This part closes a cable plug from below and screens it; 100,000 a year, indoors at 0–70 °C. Datum: x forward from the plug's shoulder, y from centre, z up from the underside (mm).

- Cage: width 18.35, underside z 0, latch shoulders x 18.6, flaps to y ±8.1.
- Upper half: seam z 5.3. Its hooks, in the side walls, span x 41.7–44; their top face is z 3.7 at x 41.7 and rises 0.15 per mm. Throat x 41.7–42.6. Dowels Ø1.38, 1.2 long, at x −5.6, y ±7.2.
- Card: 16.42 wide, underside z 2.25, from x 25 forward.
- Slider arms: 0.3 thick, y ±8.85, z 1.1–6.9, moving back 2.
- Springs: Ø1.7 at y ±6.9, z 5.3, x −17.6 to −10.4.
- Collar: neck 10.2 × 8.6, flange x −16.75 to −14.65; half of 125 N.
- Shield: braid under copper tape on the collar's soft nose, 9.8 × 9 outside, centred z 5.3, x −14.6 to −11.2; the shell must press on it.
- Rivets: Ø1.5 at x −7.8, y ±7.2.
- Label: 27.4 × 11 × 0.1, centred x 23.2.

Zinc die casting suits the quantity and the thin walls, and nickel over copper gives a conducting skin for the screen.

The nose is held by nibs in the side walls that lie in the upper half's hooks. They are cast 0.044 mm clear of the hooks' slope. Plating of 0.016 mm on nib, hook and both seam faces then leaves 0.02 mm of bite, so the slope pulls the seam tight as the shell swings shut.

Ledges carry the card's edges at z = 2.25, and drafted side walls centre it with about 0.05 mm on each side. A thin tongue, 14 mm wide, runs forward under the card and is bevelled to find the cage.

The collar's groove passes its pull into a 1.8 mm rear wall. At the latch each flank has one land, which meets the flap over 1.75 × 0.675 mm: 62.5/2.4 = 26 MPa. The label sits in a 0.15 mm recess, which leaves 0.65 mm of floor.

CAD program (CadQuery, mm):

```python
"""Bottom shell."""

import math
import cadquery as cq

WIDTH, TIP = 18.35, 58.3
SIDE = WIDTH / 2
STOP = TIP - 10.1  # QSFP-DD forward stop face
LATCH = STOP - 29.6  # QSFP-DD latch shoulders
LEAD_OUT = (0.8, 0.4)  # the shoulders' bevel lets go of a flap that is lifted nearly flush
SPLIT = 5.3  # the seam, level with the cable's axis
REAR, NOSE = -18.6, 44
BLOCK_BOTTOM = -1.5
BOTTOM_SLOPE = 1
TONGUE_END, TONGUE_WIDTH, LEAD_IN = 50.4, 14, (0.8, 0.5)  # bevels that lead the nose into the cage
EDGE, DRAFT, CORE_DRAFT = 0.3, 1, 2.5
PLAY, RUN = 0.05, 0.15  # on each side of what lies still, and of what slides
HOOK_X, HOOK_Z, HOOK_REACH, HOOK_PLAY = 41.7, 3.7, 0.9, 0.2
COPPER_UM, NICKEL_UM = 8, 8  # the shells' plating
WEDGE, HOOK_BITE = 0.15, 0.02  # the hooks' slope draws the seam shut as the plated shells are swung together
HOOK_GAP = 4 * (COPPER_UM + NICKEL_UM) / 1000 - HOOK_BITE  # room for the plating on hook, nib and both faces of the seam
RIVET_X, RIVET_Y, RIVET_HOLE = -7.8, 7.2, 1.6
DOWEL_X = -5.6
DOWEL_HOLE = 1.5
DOWEL_LENGTH = 1.2
SEAT_LENGTH, SEAT_Y, SEAT_DEPTH = 6, 4.6, 0.8
LABEL_X = 23.2
LABEL_RECESS = (28.4, 12, 0.15)
LABEL_CORNER = 1
WALL, WALL_Y, BULKHEAD, BULKHEAD_GAP = 0.8, 8.39, 1, 0.35  # floor, side walls and nose wall round the card
INLET, GROOVE_X, SADDLE_END = (10.2, 8.6), (-16.8, -14.6), -11.4
REAR_ROOM_SIDE, REAR_ROOM_END, MID_ROOM_SIDE, MID_ROOM_X, CARD_ROOM_X = 5.3, -2.9, 6.9, -4.2, 22.8
LEDGE_Y = 7.45
CARD_Z = 2.25
SHEET, STROKE = 0.3, 2
BEND_R = 4 * SHEET  # rounder bends, which hard strip needs
ARM_Y = 8.85
ARM_Z = (1.1, 6.9)
CHANNEL_Y = ARM_Y - SHEET / 2 - 0.1  # the arm lies under the flank by as much as its spring bows it
DIP_Y, DIP_X = 7.95, (12, 15)  # room for the cage's latch flap
RAMP_X = (18.8, 20.2, 21.4, 22.6)
FINGER_Z = (2.9, 5.1)
TOE_Y = 8.05
GUIDE_X = (-16.3, 1.4)
GUIDE_ANGLE = (45, 60)
GUIDE_LENGTH = 2
GUIDE_FLAT = 0.4
GUIDE_Y = [ARM_Y - SHEET / 2 - BEND_R * (1 - math.cos(a)) - GUIDE_FLAT * math.sin(a) for a in map(math.radians, GUIDE_ANGLE)]
RELIEF, RELIEF_PAST = 0.45, 0.2  # beside a bend, and past its start
TANG_X, TANG_Y, TANG_HEIGHT = -10.4, 6.1, 1.2  # the spring tang's rear face and its tip
WINDOW_X = (TANG_X - BEND_R - RELIEF_PAST, -7.4)
SPRING_D = 1.7
SPRING_FITTED = 7.2
SPRING_Y = 6.9
TROUGH_D = SPRING_D + 0.2
COLLAR_NOSE = (9.4, INLET[1])
FOIL, SQUEEZE = 0.2, 0.15  # turned-back braid with its tape, and by how much the saddles press it into the collar's nose


def slab(x0, x1, y0, y1, z0, z1):
    return cq.Workplane("XY", origin=(x0, y0, z0)).box(x1 - x0, y1 - y0, z1 - z0, centered=False)


def lean(height):
    return height * math.tan(math.radians(DRAFT))


def rounded(length, width, corner):
    return cq.Sketch().rect(length, width).vertices().fillet(corner)


def pocket(x0, x1, y0, y1, mouth, floor, corner=0.6, blend=0.4):
    """What a drafted core leaves free, from its mouth to its floor."""
    length, width = x1 - x0, y1 - y0
    inset = abs(floor - mouth) * math.tan(math.radians(CORE_DRAFT))
    core = (
        cq.Workplane("XY", origin=((x0 + x1) / 2, (y0 + y1) / 2, mouth))
        .placeSketch(
            rounded(length, width, corner),
            rounded(length - 2 * inset, width - 2 * inset, corner - inset).moved(cq.Location(cq.Vector(0, 0, floor - mouth))),
        )
        .loft(ruled=True)
    )
    if blend:
        core = core.faces("<Z" if floor < mouth else ">Z").edges().fillet(blend)
    return core


def oval(x0, x1, width, height, grow=0):
    """A body of oval section about the cable's axis, so much larger on each side."""
    return cq.Workplane("YZ", origin=(x0, 0, SPLIT)).slot2D(width + 2 * grow, height + 2 * grow).extrude(x1 - x0)


def shell_room():
    """Inside of a shell: cable inlet, groove for the collar, saddle for the shield, troughs for the springs, room for pairs and card"""
    floor, block = WALL, BLOCK_BOTTOM + WALL
    troughs = (
        cq.Workplane("YZ", origin=(TANG_X, 0, SPLIT))
        .pushPoints([(SPRING_Y, 0), (-SPRING_Y, 0)])
        .circle(TROUGH_D / 2)
        .extrude(-SPRING_FITTED - PLAY)  # the closing shell passes the spring's end
    )
    return (
        oval(REAR - 1, GROOVE_X[0] + 0.5, *INLET)
        .union(oval(GROOVE_X[1] - 0.5, SADDLE_END + 0.7, *COLLAR_NOSE, FOIL - SQUEEZE))
        .union(pocket(*GROOVE_X, -REAR_ROOM_SIDE, REAR_ROOM_SIDE, SPLIT, block, 0.7))
        .union(pocket(SADDLE_END, REAR_ROOM_END, -REAR_ROOM_SIDE, REAR_ROOM_SIDE, SPLIT, block + SEAT_DEPTH))
        .union(pocket(MID_ROOM_X, CARD_ROOM_X + 3, -MID_ROOM_SIDE, MID_ROOM_SIDE, SPLIT, floor, 1))
        .union(pocket(CARD_ROOM_X, NOSE - BULKHEAD, -LEDGE_Y, LEDGE_Y, SPLIT, floor, 1))
        # ledges for the card
        .union(pocket(CARD_ROOM_X, NOSE + 2, -WALL_Y, WALL_Y, SPLIT, CARD_Z, 0.2, blend=0))
        .union(troughs)
    )


def side_pockets():
    """In each flank: the arm's channel, the latch pocket with its shoulders, and pockets for guide tabs and spring tang."""
    low, high, deep, out = ARM_Z[0] - RUN, ARM_Z[1] + RUN, DIP_Y - SHEET / 2 - RUN, SIDE + 1
    finger_low, step_y = FINGER_Z[0] - RUN - PLAY, TOE_Y - SHEET / 2 - PLAY
    tang_z = [SPLIT + side * (TANG_HEIGHT / 2 + RUN) for side in (-1, 1)]
    return (
        cq.Workplane("XY", origin=(0, 0, low))
        .polyline([(REAR - 1, CHANNEL_Y), (DIP_X[0] - STROKE, CHANNEL_Y), (DIP_X[1] - STROKE, deep), (LATCH, deep),
                   (LATCH, SIDE - LEAD_OUT[1]), (LATCH + LEAD_OUT[0], SIDE), (LATCH + LEAD_OUT[0], out), (REAR - 1, out)])
        .close()
        .extrude(high - low)
        # The ramp's slot has a step that bears the toe while the ramp lifts the flap
        .union(slab(LATCH, RAMP_X[1] - RELIEF, deep, out, finger_low, SPLIT))
        .union(slab(LATCH, CARD_ROOM_X + RUN, step_y, out, finger_low, SPLIT))
        # The front pockets end the stroke; the rear one runs out, and passes outside the spring's trough
        .union(slab(GUIDE_X[1] - STROKE, GUIDE_X[1] + GUIDE_LENGTH + RELIEF, GUIDE_Y[1] - RUN, out, low, high))
        .union(slab(REAR - 1, GUIDE_X[0] + GUIDE_LENGTH + RELIEF, GUIDE_Y[0] - RUN, out, low, SPLIT))
        # The tang's slot is narrower than the spring, which stays in its trough
        .union(slab(TANG_X - SPRING_FITTED, TANG_X, SPRING_Y, out, tang_z[0], SPLIT))
        .union(slab(WINDOW_X[0] - STROKE, TANG_X + SHEET + RELIEF, TANG_Y - RUN, out, *tang_z))
        .mirror("XZ", union=True)
    )


def prism(plane, points, reach):
    """An outline drawn out to both sides of its plane."""
    return cq.Workplane(plane).workplane(offset=-reach).polyline(points).close().extrude(2 * reach)


def lead_in(plane, x, edge, inward):
    """What a bevel takes off an edge at the nose."""
    length, depth = LEAD_IN
    return prism(plane, [(x - 2 * length, edge - inward * depth), (x + length, edge - inward * depth), (x + length, edge + 2 * inward * depth)], WIDTH)


def dowels(past=0):
    """Holes in the bottom shell for the tapered pins of the top shell"""
    depth = DOWEL_LENGTH + past
    tip = DOWEL_HOLE / 2 - depth * math.tan(math.radians(CORE_DRAFT))
    pin = cq.Solid.makeCone(DOWEL_HOLE / 2, tip, depth, cq.Vector(0, 0, 0), cq.Vector(0, 0, -1))
    return cq.Workplane("XY", origin=(DOWEL_X, 0, SPLIT)).pushPoints([(0, RIVET_Y), (0, -RIVET_Y)]).eachpoint(lambda loc: pin.moved(loc))


def hook_z(x):
    """Height of the hooks' wedge face."""
    return HOOK_Z + WEDGE * (x - HOOK_X)


def shell_blank(profile):
    """A side profile drawn across the plug's width, with its outer edges rounded."""
    blank = prism("XZ", profile, SIDE).edges("|X").filter(lambda edge: edge.Center().z < EDGE).fillet(EDGE)
    for side in (1, -1):
        blank = blank.cut(lead_in("XY", NOSE, side * SIDE, -side))
    return blank


heel, nib = HOOK_X - HOOK_PLAY, HOOK_X + HOOK_REACH - HOOK_PLAY  # the nibs lie in the top shell's hooks
shell = shell_blank([(REAR + lean(SPLIT - BLOCK_BOTTOM), BLOCK_BOTTOM), (-BOTTOM_SLOPE, BLOCK_BOTTOM), (0, 0), (NOSE, 0), (NOSE, CARD_Z), (heel, CARD_Z),
                     *[(x, hook_z(x) + HOOK_GAP) for x in (heel, nib)], (nib, SPLIT - HOOK_PLAY), (HOOK_X - HOOK_REACH, SPLIT), (REAR, SPLIT)])
shell = shell.cut(lead_in("XZ", NOSE, 0, 1))

tongue = cq.Workplane("XY", origin=(NOSE, 0, 0)).placeSketch(rounded(2 * (TONGUE_END - NOSE), TONGUE_WIDTH, 0.5)).extrude(WALL)
shell = shell.union(tongue).cut(lead_in("XZ", TONGUE_END, 0, 1))

shell = (
    shell.cut(dowels(EDGE))
    .cut(shell_room())
    .cut(slab(heel, NOSE, -WALL_Y, WALL_Y, CARD_Z - BULKHEAD_GAP, CARD_Z))
    .cut(side_pockets())
)

for y0, y1 in ((SEAT_Y, WIDTH), (-WIDTH, -SEAT_Y)):
    shell = shell.cut(pocket(RIVET_X - SEAT_LENGTH / 2, RIVET_X + SEAT_LENGTH / 2, y0, y1, BLOCK_BOTTOM, BLOCK_BOTTOM + SEAT_DEPTH, 1.5, EDGE))

label = cq.Workplane("XY", origin=(LABEL_X, 0, 0)).placeSketch(rounded(*LABEL_RECESS[:2], LABEL_CORNER)).extrude(LABEL_RECESS[2])
rivets = (
    cq.Workplane("XY", origin=(RIVET_X, 0, BLOCK_BOTTOM - 1))
    .pushPoints([(0, RIVET_Y), (0, -RIVET_Y)])
    .circle(RIVET_HOLE / 2)
    .extrude(SPLIT - BLOCK_BOTTOM + 2)
)

result = shell.cut(label).cut(rivets)
```
